Close the service side of a robot cart's cabinet. y is measured from the middle, z from the floor, in mm.

- Covers y ±450, z 123 to 648. Corner caps' M4 screws at y ±392, z 140 and 633; y ±433, z 181 and 592.
- Battery, 260 wide and 150 high, slides out over a floor at z = 161, y = 0; hands must reach its posts on top.
- Its cover is screwed on from outside, M4, at y ±160, z 170, 295 and 420. Nobody can hold a nut behind.
- Fan at y 250, z 300: duct 76.4, M4 on a 71.5 square. Air inlet at y −250, same pattern. Louvred hoods cover both.
- Stop button, 22 thread: y −370, z 600. Isolator, 22 thread: y −320, z 420. Charging socket, 20 thread: y −230, z 420.

Damp, dripping water; hands touch the edges. Ten a year.

It is a flat sheet full of holes, so the laser makes it in one pass and ten a year need no tool. I choose 2 mm 5052, which stands damp well, with edges broken on the router and a powder coat.

The battery's opening is 300 × 270 mm, from z = 160 to 430. The sill lies 1 mm below the floor, so the battery slides over it. There are 20 mm free on each side and about 120 mm above for hands at the posts.

The cover's six screws need threads in the sheet itself, so their 5.4 mm holes take clinch nuts. These holes are masked, because powder would spoil the press fit.

Fan and inlet each get nine slots, 5 mm high with 3 mm bars, in a round field about 77 mm across. They leave about 2640 of the duct's 4580 mm² open and keep fingers out.

The threaded fittings' holes are 0.2 to 0.3 mm over size. Powder 0.06 to 0.1 mm thick on their walls would take 0.12 to 0.2 mm of that and could leave the charging socket no play, so these holes are masked too.

The model, in CadQuery:

```python
"""Rear panel. With the stop button, the isolator, the charging socket, the hatch, the fan's grille and the air inlet.

The result lies flat: its x is the brief's y, its y is the brief's z, and its face z = 0 is the outer one.
"""

import math
import cadquery as cq

END = 450  # outer face
DECK, SKIRT = 650, 123  # heights above the floor
PANEL = 2
PROFILE = 30
INSET = PANEL + PROFILE / 2  # from a panel's outer face to the middle of the profile behind it
CAP_WALL = 3
CAP_SCREW = 61
STOP_HOLE = 22.3
STOP_Z = 600
STOP_Y = -370
FAN_AT, VENT_AT = (250, 300), (-250, 300)  # on the rear panel
HATCH, HATCH_Z, HATCH_LAP, CLINCH_HOLE = (300, 270), 295, 20, 5.4  # its sill lies below the floor plate's top, so that the battery slides out
CHARGE_AT, CHARGE_THREAD = (-230, 420), 20  # GX20 socket
ISOLATOR_AT = (-320, 420)
ISOLATOR_THREAD = 22
CLEAR = {2: 2.4, 2.5: 2.9, 3: 3.4, 4: 4.5, 5: 5.5, 6: 6.6, 8: 9}

FAN_P = 71.5  # pitch of the four screw holes

# two cap screws at each corner, one along each leg
CORNER_SCREWS = [(side * (END - dy), z + way * dz) for side in (-1, 1) for z, way in ((DECK, -1), (SKIRT, 1))
                 for dy, dz in ((CAP_SCREW - CAP_WALL, INSET), (INSET, CAP_SCREW - CAP_WALL))]
FAN_SCREWS, VENT_SCREWS = ([(y + i * FAN_P / 2, z + j * FAN_P / 2) for i in (-1, 1) for j in (-1, 1)] for y, z in (FAN_AT, VENT_AT))
HATCH_SCREWS = [(i * (HATCH[0] + HATCH_LAP) / 2, HATCH_Z + j * (HATCH[1] - HATCH_LAP) / 2) for i in (-1, 1) for j in (-1, 0, 1)]

holes = [
    ([(STOP_Y, STOP_Z)], STOP_HOLE),
    ([ISOLATOR_AT], ISOLATOR_THREAD + 0.3),
    ([CHARGE_AT], CHARGE_THREAD + 0.2),
    (CORNER_SCREWS + FAN_SCREWS + VENT_SCREWS, CLEAR[4]),
    (HATCH_SCREWS, CLINCH_HOLE),
]

hatch = cq.Workplane("XY").moveTo(0, HATCH_Z).rect(*HATCH).extrude(PANEL).edges("|Z").fillet(10)

panel = (
    cq.Workplane("XY")
    .moveTo(0, (SKIRT + DECK - PANEL) / 2)
    .rect(2 * END, DECK - PANEL - SKIRT)
    .extrude(PANEL)
    .cut(hatch)
)

# grilles of the fan and the air inlet
for k in range(-4, 5):
    length = 2 * round(math.sqrt(37 ** 2 - (8 * k) ** 2))
    panel = panel.pushPoints([(y, z + 8 * k) for y, z in (FAN_AT, VENT_AT)]).slot2D(length, 5).cutThruAll()

for places, d in holes:
    panel = panel.pushPoints(places).circle(d / 2).cutThruAll()

result = panel
```
